- Hangs a drone's landing gear under its floor.
- Datum: the axis of a level aluminium tube, 25 mm across, that forms two legs.
- The floor plate's underside lies 18.2 mm above this axis.
- Two M4 screws enter the frame from below, 19.3 and 49.3 mm inward from the axis, on a line square to the tube.
- The body's thin skin hangs 1.2 mm below the plate's underside. The edge of its opening runs 8 mm outside the screws' centres; from there the skin reaches out over the tube.
- Worst load: about 410 N upward from the tube, in a touchdown at 1.5 m/s.
- Grass, mud and rain, -10 to 50 °C.
- Yearly need: 400.

The load hangs outside both screws, so this is a short cantilever with a ring at its end. One outline, 12 mm wide, does it all and mills easily from 6061-T6 plate.

The ring is 29 mm over a 25.4 mm bore. That leaves 0.2 mm of glue round the tube, and a rivet hole backs up the bond.

The foot touches the floor plate from 14.8 mm inward. Closer to the tube its top steps down by 2.7 mm, 1.5 mm clear of the skin, so landing loads never press on it. The neck there is 8.3 mm deep: 410 N × 14.8 mm over 138 mm³ is 44 MPa.

The foot is 11 mm thick at the first screw and tapers to 5 mm at the second, where the bending has died away. Corners of 2 mm radius soften the changes in section.

The model, in FreeCAD:

```python
"""Leg bracket."""

import math

import FreeCAD as App
import Part
from FreeCAD import Vector

ARM_ANGLES = [30, 90, 150, 210, 270, 330]
GLUE = 0.2  # glue line
CLEAR = {2.5: 2.9, 3: 3.4, 4: 4.5}  # clearance holes
RIVET_HOLE = 3.1
FLOOR_Z = 330
WALL = 1
FLOOR_IN = FLOOR_Z + WALL
BELLY_Z = FLOOR_IN + GLUE
FOOT_R, TOE_R, BLOCK_SCREW_Y = 133, 159, 15  # M4 holes in the frame, along an arm from the drone's axis and to each side of it; this bracket's screws enter at TOE_R and FOOT_R
LEG_X = 157
LEG_Z = 313
LEG_D = 25
RING_D, BRACKET_W, BRACKET_T, BRACKET_TAIL_T, BRACKET_END, BRACKET_STEP, RING_CORNER = 29, 12, 11, 5, 4.5, 2.7, 2

arm = App.Rotation(Vector(0, 0, 1), ARM_ANGLES[0])
TOE_X = arm.multVec(Vector(TOE_R, 0, 0)).x
TAIL_X = arm.multVec(Vector(FOOT_R, BLOCK_SCREW_Y, 0)).x
BRACKET_SCREWS = [(LEG_X - TOE_X, BRACKET_T), (LEG_X - TAIL_X, BRACKET_TAIL_T)]  # from the tube's axis inward, and the grip


def bracket_body(width):
    """A ring with a foot that reaches inward under the frame; x is inward and y is up from the tube's axis."""
    ((toe, thick), (tail, thin)), top = BRACKET_SCREWS, BELLY_Z - LEG_Z
    neck = top - BRACKET_STEP
    r = RING_D / 2
    ring_top = Vector(0, r, 0)
    ring_side = Vector(math.sqrt(r**2 - (top - thick)**2), top - thick, 0)
    step = Vector(toe - BRACKET_END, neck, 0)
    bend = Vector(tail - BRACKET_END, top - thin, 0)

    ring = Part.Arc(ring_top, Vector(0, -r, 0), ring_side).toShape()
    foot = Part.makePolygon([
        ring_side,
        Vector(toe + BRACKET_END, top - thick, 0),
        bend,
        Vector(tail + BRACKET_END, top - thin, 0),
        Vector(tail + BRACKET_END, top, 0),
        Vector(toe - BRACKET_END, top, 0),
        step,
        Vector(toe / 3, neck, 0),
        ring_top,
    ])
    outline = Part.Face(Part.Wire([ring] + foot.Edges))
    body = outline.translated(Vector(0, 0, -width / 2)).extrude(Vector(0, 0, width))

    # the upright edges have their middles at z = 0
    corners = [step, ring_side, bend, ring_top]
    edges = [e for e in body.Edges if any((e.CenterOfMass - c).Length < 0.01 for c in corners)]
    return body.makeFillet(RING_CORNER, edges)


width = BRACKET_W
holes = [(x, CLEAR[4]) for x, _ in BRACKET_SCREWS]

bore = LEG_D / 2 + GLUE
section = Part.makePolygon([
    Vector(0, 0, -width / 2),
    Vector(bore + 0.3, 0, -width / 2),
    Vector(bore, 0, 0.3 - width / 2),
    Vector(bore, 0, width / 2 - 0.3),
    Vector(bore + 0.3, 0, width / 2),
    Vector(0, 0, width / 2),
    Vector(0, 0, -width / 2),
])
tube = Part.Face(section).revolve(Vector(0, 0, 0), Vector(0, 0, 1), 360)

bracket = bracket_body(width).cut(tube)
for x, d in holes:
    bracket = bracket.cut(Part.makeCylinder(d / 2, RING_D, Vector(x, 0, 0), Vector(0, 1, 0)))
bracket = bracket.cut(Part.makeCylinder(RIVET_HOLE / 2, RING_D, Vector(0, 0, 0), Vector(-1, 0, 0)))

result = bracket
Part.show(result)
```
